Half of a greased gearbox that raises a toy robot's body, this piece meets its left half on the car's centre plane and holds, in (y, z) from the rear axle at ground level, 2 mm shafts 13 mm long per side at (81.0, 65.5) and (86.4, 55.3), a 3 mm shaft 14.6 mm long per side at (75.8, 44.7), an 8.6 mm output journal at (56, 47.5) and a 20 x 15 x 25 motor whose shaft face lies at y 73.4, axis z 75.5, with a 6 mm nose and leads that leave rearward at z 54. Gears reach 10.1 mm from the centre plane, moving links start at 16.4 and the heads of their crank pins, which sweep over the shaft ends, at 15.2, the body's back swings on a 3 mm pin at (29, 74) with its arm from 12.5 outward, and it must be stopped at about (65, 90); the chassis offers screw seats 17 mm out at y 48 and 84.5, z 28.9, and 3 mm locating pegs on the centre plane at y 48 and 69. The output carries 1.1 N m through a gear of 15 mm radius, and 100,000 are made a year.

All the gear shafts lie square to the centre plane, so a shell open on that plane draws in one direction with every bearing formed by the same mould half. That keeps the gear centres true. ABS is stiff enough and takes screws well.

The wall is 1.8 mm, with its inner face 10.4 mm out, which leaves the gears 0.3 mm. Shaft ends need more depth than that, so bosses run out to 14.6 mm, still 0.6 mm clear of the links' pin heads. Each gear shaft's bore has a chamfered mouth, because all these shafts must enter together as the case closes.

The last gear's teeth push with 1.1 / 0.015 = 73 N along the pitch circle and so load its bearings with 73 / cos 20° = 78 N, which the walls of both halves take between the bores. The feet hold the case down when the body is forced. Each foot is 11 mm wide and braced by two gussets 10 mm high. Foot slots open outward, so no slide is needed.

A rear horn carries the back's pin, and a cored block on top is the stop. Left solid, the block would be 5 mm thick, nearly three times the wall, so it would sink and hold up every shot. A slot from the centre plane, 1.6 mm wide and 10 mm deep, runs from the gear room up to z 87.8 and leaves walls of 1.7 mm under a top of 1.9 mm. The left half's designer is asked for the same slot in that half's block. Four screw wells and two dowel holes join the halves.

The model, in CadQuery:

```python
"""Right lift case."""

import math
import cadquery as cq

DRAFT = 1.0
PIN_RUN = 3.2
PIN_SLIP = 3.15  # the bearing in which the 3 mm clutch shaft turns
SHAFT_D = 2.0
SCREW_CLEAR = 3.0
SCREW_WELL = 5.8
SEAT = 2.0  # plastic under the head
BACK_HINGE = (29.0, 74.0)


def polar(centre, radius, angle):
    return (centre[0] + radius * math.cos(math.radians(angle)), centre[1] + radius * math.sin(math.radians(angle)))


def heading(a, b):
    return math.degrees(math.atan2(b[1] - a[1], b[0] - a[0]))


def lean(length, draft=DRAFT):
    return abs(length) * math.tan(math.radians(draft))


def peg(at, d, a, b, draft=DRAFT):
    """A round boss or hole along x, d across at a, tapering toward b."""
    return cq.Solid.makeCone(d / 2, d / 2 - lean(b - a, draft), abs(b - a), cq.Vector(a, *at), cq.Vector(b - a, 0, 0))


def lobes(plane, circles, grow=0.0):
    """The belt line round circles (u, v, radius), listed anticlockwise, drawn on a workplane."""
    ways = [
        heading(p, q) - math.degrees(math.acos((p[2] - q[2]) / math.dist(p[:2], q[:2])))
        for p, q in zip(circles, circles[1:] + circles[:1])
    ]
    line = plane.moveTo(*polar(circles[0], circles[0][2] + grow, ways[-1]))
    for i, c in enumerate(circles):
        start, after = ways[i - 1], circles[(i + 1) % len(circles)]
        end = start + (ways[i] - start) % 360
        line = line.threePointArc(
            polar(c, c[2] + grow, (start + end) / 2), polar(c, c[2] + grow, end)
        ).lineTo(*polar(after, after[2] + grow, end))
    return line.close()


def rib(u0, u1, v0, v1, a, b):
    """A rectangle in y and z, drawn at x = a and extruded to x = b, leaning in by the draft."""
    side = math.copysign(1, b - a)
    return (
        cq.Workplane(cq.Plane((a, 0, 0), (0, side, 0), (side, 0, 0)))
        .center(side * (u0 + u1) / 2, (v0 + v1) / 2)
        .rect(u1 - u0, v1 - v0)
        .extrude(abs(b - a), taper=0.6)
    )


MOTOR_FLATS = 15.0
MOTOR_L = 25.0
LIFT_OUT = (56.0, 47.5)
WORM_MODULE = 0.5
WORM_PITCH_D = 6.0
WORM_WHEEL = 28
LIFT_STAGES = [(0.5, 10, 36), (0.6, 9, 41), (1.0, 10, 30)]  # module, pinion, wheel
LIFT_CENTRES = [m * (a + b) / 2 for m, a, b in LIFT_STAGES]
CLUTCH_AT = polar(LIFT_OUT, LIFT_CENTRES[2], -8)
LAY_AT = polar(CLUTCH_AT, LIFT_CENTRES[1], 45)
WORM_WHEEL_AT = polar(LAY_AT, LIFT_CENTRES[0], 118)
WORM_AT = (WORM_WHEEL_AT[0], WORM_WHEEL_AT[1] + (WORM_MODULE * WORM_WHEEL + WORM_PITCH_D) / 2)
LIFT_MOTOR_FACE = WORM_AT[0] - 7.6
CASE_X, CASE_ROOM = 12.2, 10.4
CASE_SCREWS, CASE_FEET, CASE_FOOT_X = [(39.0, 33.5), (94.0, 33.5), (94.0, 80.5), (38.0, 66.0)], (48.0, 84.5), 17.0
CASE_WIRE_Z, CASE_PAD = 54.0, 0.3
FOOT_W, FOOT_T, GUSSET_T, GUSSET_H = 11.0, 2.6, 1.7, 10.0  # each foot is braced by two gussets
CASE_BOSS_X, LIFT_SHAFT_L = 14.6, 26.0
CASE_DOWELS, CASE_PILOTS, PILOT_D = [(40.0, 76.0), (95.0, 70.5)], (48.0, 69.0), 3.0  # pegs from half to half, and y of two pegs on the chassis
JOURNAL_D = 8.6
BUFFER = [(62.5, 84), (67.5, 84), (67.5, 89.54), (62.5, 89.94)]  # (y, z): the robot's legs stop on it in robot form, its back in car form
BUFFER_SLOT, BUFFER_SLOT_DEEP = (64.2, 65.8, 82.0, 87.8), 10.0  # y and z of the slot that cores it from the gear room, and its depth from the centre plane
WELL_TOP = 28.6

y, z = LIFT_MOTOR_FACE, WORM_AT[1]
low, top = z - MOTOR_FLATS / 2, z + MOTOR_FLATS / 2
circles = [*((*at, 4.4) for at in CASE_SCREWS[:3]), (y - MOTOR_L - 2, CASE_SCREWS[2][1], 4.4), (*BACK_HINGE, 5.2)]
shafts = [WORM_WHEEL_AT, LAY_AT]
well_d = SCREW_WELL + 2 * lean(CASE_X)
sole, toe = WELL_TOP + CASE_PAD, CASE_FOOT_X + 3.5
brace = (
    cq.Workplane("XZ", origin=(0, 100, 0))
    .polyline([(CASE_ROOM, sole), (toe, sole), (toe, sole + FOOT_T), (CASE_X, sole + GUSSET_H), (CASE_ROOM, sole + GUSSET_H)])
    .close()
    .extrude(70)
)

# the gear room, less the posts and walls that stand in it
room = lobes(cq.Workplane("YZ"), circles, -1.7).extrude(CASE_ROOM, taper=0.6)
room = room.cut(rib(y - MOTOR_L - 1.6, y - 1, low - 1.6, low, CASE_X, 0))
room = room.cut(peg(BACK_HINGE, 8, CASE_X, 0))
for at in CASE_SCREWS:
    room = room.cut(peg(at, well_d + 2.8, CASE_X, 0))
for at in CASE_DOWELS:
    room = room.cut(peg(at, 5.2, CASE_X, 0))
room = room.cut(rib(y, y + 1.6, low - 1, top + 1, CASE_X, 2.2))
room = room.cut(rib(y - MOTOR_L - 1.6, y - MOTOR_L, low - 1, top + 1, CASE_X, 5.3))

# the outside: shell, buffer, bearing bosses and feet
case = lobes(cq.Workplane("YZ"), circles).extrude(CASE_X, taper=0.6)
case = case.union(cq.Workplane("YZ").polyline(BUFFER).close().extrude(CASE_X - 0.5, taper=0.6))
for at, d in [(WORM_WHEEL_AT, 5.4), (LAY_AT, 5.4), (CLUTCH_AT, 7)]:
    case = case.union(peg(at, d, CASE_ROOM, CASE_BOSS_X))
grow = lean(CASE_FOOT_X, 0.6)
for foot in CASE_FEET:
    case = case.union(rib(foot - FOOT_W / 2 - grow, foot + FOOT_W / 2 + grow, sole - grow, sole + FOOT_T + grow, 0, toe))
    for side in (1, -1):
        at = foot + side * (FOOT_W - GUSSET_T - 0.4) / 2
        gusset = rib(at - GUSSET_T / 2, at + GUSSET_T / 2, sole + 1, sole + GUSSET_H + 1, CASE_ROOM, toe)
        case = case.union(gusset.intersect(brace))

# the inside, and the bearings
case = case.cut(room).cut(rib(*BUFFER_SLOT, 0, BUFFER_SLOT_DEEP))
case = case.cut(cq.Workplane("XZ", origin=(0, y + 3, 0)).center(0, z).circle(6.1 / 2).extrude(4))
case = case.cut(cq.Workplane("YZ").center(*LIFT_OUT).circle((JOURNAL_D + 0.2) / 2).extrude(15))
case = case.cut(cq.Workplane("YZ").center(*CLUTCH_AT).circle(PIN_SLIP / 2).extrude(15))
case = case.cut(peg(BACK_HINGE, PIN_RUN - 0.1, 13, 0, -0.6))
case = case.cut(cq.Workplane("YZ").pushPoints(shafts).circle((SHAFT_D + 0.04) / 2).extrude(LIFT_SHAFT_L / 2 + 0.2))

# screw wells, wire hole and open slots in the feet
for at in CASE_SCREWS:
    case = case.cut(peg(at, well_d, CASE_X + 0.1, SEAT))
case = case.cut(cq.Workplane("YZ", origin=(-0.1, 0, 0)).pushPoints(CASE_SCREWS).circle(SCREW_CLEAR / 2).extrude(CASE_X + 0.1))
case = case.cut(cq.Workplane("XZ", origin=(0, 34, 0)).center(0, CASE_WIRE_Z).circle(5 / 2).extrude(10))
for foot in CASE_FEET:
    slot = [(CASE_FOOT_X, foot, SCREW_CLEAR / 2), (30, foot, SCREW_CLEAR / 2 + 0.2)]
    case = case.cut(lobes(cq.Workplane("XY", origin=(0, 0, 25)), slot).extrude(8))

# bearing mouths, chassis pilots and dowel holes
mouths = [(LIFT_OUT, JOURNAL_D + 0.2), (CLUTCH_AT, PIN_SLIP), *((at, SHAFT_D + 0.04) for at in shafts)]
for at, d in mouths:
    case = case.cut(peg(at, d + 0.8, CASE_ROOM - 0.1, CASE_ROOM + 0.35, 45))
case = case.cut(
    cq.Workplane("XY", origin=(0, 0, sole - 1))
    .pushPoints([(0, at) for at in CASE_PILOTS])
    .circle((PILOT_D + 0.15) / 2)
    .extrude(3.6)
)
for at in CASE_DOWELS:
    case = case.cut(peg(at, 2.5, -0.1, 8, 0.6))

result = case
```
